- Keeps spilled buffer from running into a cabinet round a valve that passes through its wall.
- The wall has a window of 111 × 28 mm. In its middle stands the valve's drive housing, 108 × 25 mm, its face level with the wall's. On that face lies a backing plate of the same outline, 2 mm thick.
- In front of the wall the valve's flat plate, 124 × 34 mm with 4 mm corners, covers the window. It rests on the backing plate and so stops 2 mm short of the wall, and that gap varies a little from valve to valve.
- Only a light push on the wall is allowed, as it is thin plastic in most places.
- Splashes and drips, no pressure; salt and caustic; 4 to 30 °C.
- Ten valves a system, 1200 a year.

A gap that varies, a thin wall and no pressure all point to soft closed-cell foam. Solid rubber squeezed that far would push the plastic wall back. The foam is 3 mm thick and is pressed to 2 mm, so a third of its height is there to follow the gap.

It is a plain frame, cut with a steel-rule die in one stroke, which suits 1200 a year and needs no mould.

The window in the frame is 109 by 26 mm. That is half a millimetre clear of the backing plate all round, so the backing plate centres the gasket while the valve is fitted, and no adhesive is needed. Outside, the frame measures 124 by 35 mm. Plate and wall grip it over 6.5 mm at the ends and 3 mm along the sides, the narrowest sealing width. The outer corners follow the plate's 4 mm radius.

The model, in build123d:

```python
"""Valve gasket."""

from build123d import *

BLOCK_L = 124
BLOCK_W = 34
BLOCK_CORNER = 4
HOUSING_L = 108
HOUSING_W = 25
GASKET_T = 3


def windows(openings):
    """The sketch of (x, y, length, width, corner radius) openings."""
    with BuildSketch() as cut:
        for x, y, length, width, r in openings:
            with Locations((x, y)):
                RectangleRounded(length, width, r)
    return cut.sketch


GASKET_OUTLINE, GASKET_WINDOW = (0, 0, BLOCK_L, BLOCK_W + 1, BLOCK_CORNER), (0, 0, HOUSING_L + 1, HOUSING_W + 1, 1)

with BuildPart() as gasket:
    extrude(windows([GASKET_OUTLINE]), GASKET_T)
    extrude(windows([GASKET_WINDOW]), GASKET_T, mode=Mode.SUBTRACT)

result = gasket.part
```
